- Seals a clamped pair of glass plates against one face of a plastic core, closing a buffer chamber above.
- Datums: groove floor, short plate's top edge, centre line.
- Groove: a U. Its crossbar runs from 4.5 mm above the edge to 6 mm below it, 91 mm to each side, 3 mm deep. Its arms, 78 to 91 mm out, rise to 17 mm above the edge, then narrow to a slot 6 mm wide, centred 88 mm out and 7 mm deep, up to 26.5 mm.
- Short plate: 4 mm thick; its inner face is held 4.8 mm above the groove floor.
- Above the plate's edge, spacers 80 to 100 mm from the centre line present their faces 8.8 mm above the floor.
- The plates swing down onto it.
- Must pull out by hand for rinsing, yet stay in when the face is turned down.
- Tris-glycine SDS buffer, detergent, 2 to 50 °C.
- 4,000 a year.

The glass stops at fixed heights, so the rubber must be soft and slightly too tall. I choose silicone of 40 Shore A, compression moulded, with the parting kept below the sealing faces.

A round bead crosses 4 mm below the plate's edge. It stands 5.5 mm above the floor, so the glass squeezes it by 0.7 mm, while the flat bar beside it stays 0.3 mm clear. Only the narrow bead is pressed, which keeps the force down.

Above the edge the sealing face steps back by the plate's 4 mm. Raised ends, 27.5 mm long and 11 mm wide, fill that step and press on the spacers by the same 0.7 mm. They seal on the spacers' inner faces, so spacer thickness doesn't matter. A sharp notch meets the plate's edge, and the bead turns up into it.

For grip, the feet are 0.3 mm oversize on each side, and so are five pairs of nibs along the bar. The rest is no wider than the groove, so it should still come out by hand.

The model, in CadQuery:

```python
"""Gasket. A flat-backed U of 40 Shore A whose raised ends fill the step from the short plate up to the spacers. The latched glass squeezes bead and ends by 0.7.
The groove's floor lies at z = 31 and the short plate's top edge at y = 49.5; +y runs down the plate."""

import cadquery as cq

PANEL_Z = 34
NECK_Y = 19.5
POST_Z = 38
SEAT_Z, BAR_Y, BAR_END, BAR_Z, TAIL_X, TAIL_Y = 31, 45, 55.5, 36.5, 78, 32.5
PAD_X, PAD_W, PAD_FOOT, PAD_Y, PAD_END, PAD_Z = 88, 11, 6, 23, 49.5, 40.5
BEAD_D, BEAD_H, BEAD_Y = 3.4, 1, 53.5  # the bead that seals on the short plate, 4 below its edge
BEAD_R = 3
GASKET_GRIP, NIB_PITCH = 0.3, 35  # the feet of the raised ends and five pairs of nibs are oversize in the groove

inner, outer = PAD_X - PAD_FOOT / 2, PAD_X + PAD_FOOT / 2


def seat_outline():
    """The groove that takes the gasket's flat back."""
    right = [(TAIL_X, BAR_Y), (TAIL_X, TAIL_Y), (inner, TAIL_Y), (inner, PAD_Y), (outer, PAD_Y), (outer, BAR_END)]
    return right + [(-x, y) for x, y in reversed(right)]


gasket = (
    cq.Workplane("XY", origin=(0, 0, SEAT_Z))
    .polyline(seat_outline())
    .close()
    .extrude(BAR_Z - BEAD_H - SEAT_Z)
    .faces(">Z")
    .edges()
    .fillet(0.8)
)

nibs = (
    cq.Workplane("XY", origin=(0, (BAR_Y + BAR_END) / 2, SEAT_Z))
    .rarray(NIB_PITCH, 1, 5, 1)
    .rect(3, BAR_END - BAR_Y + 2 * GASKET_GRIP)
    .extrude(PANEL_Z - SEAT_Z)
    .edges("|Z")
    .fillet(1)
)

# it turns up to both notches
bead_z = BAR_Z - BEAD_D / 2
bead_path = (
    cq.Workplane("XY", origin=(0, 0, bead_z))
    .moveTo(-PAD_X, PAD_END - 1)
    .lineTo(-PAD_X, BEAD_Y - BEAD_R)
    .tangentArcPoint((-PAD_X + BEAD_R, BEAD_Y), relative=False)
    .lineTo(PAD_X - BEAD_R, BEAD_Y)
    .tangentArcPoint((PAD_X, BEAD_Y - BEAD_R), relative=False)
    .lineTo(PAD_X, PAD_END - 1)
)
bead = cq.Workplane("XZ", origin=(-PAD_X, PAD_END - 1, bead_z)).circle(BEAD_D / 2).sweep(bead_path)

foot = cq.Workplane("XY", origin=(inner - GASKET_GRIP, PAD_Y, SEAT_Z)).box(
    PAD_FOOT + 2 * GASKET_GRIP, TAIL_Y - PAD_Y, POST_Z - SEAT_Z, centered=False
)
heel = cq.Workplane("XY", origin=(PAD_X - PAD_W / 2, TAIL_Y, SEAT_Z)).box(
    outer - PAD_X + PAD_W / 2, PAD_END - TAIL_Y, POST_Z - SEAT_Z, centered=False
)
# a sharp notch seals round the short plate's edge
head = (
    cq.Workplane("XY", origin=(PAD_X - PAD_W / 2, PAD_Y - 1, POST_Z))
    .box(PAD_W, PAD_END - PAD_Y + 1, PAD_Z - POST_Z, centered=False)
    .faces(">Z")
    .edges("not >Y")
    .fillet(1.5)
)
groove_start, groove_end = NECK_Y - 2, PAD_END - 6
groove = (
    cq.Workplane("XY", origin=(PAD_X, (groove_start + groove_end) / 2, PAD_Z - 1.2))
    .placeSketch(cq.Sketch().rect(2, groove_end - groove_start).vertices().fillet(0.9))
    .extrude(2.2, taper=-25)
)
pad = foot.union(heel).union(head).cut(groove)

result = gasket.union(nibs).union(bead).union(pad).union(pad.mirror("YZ"))
```
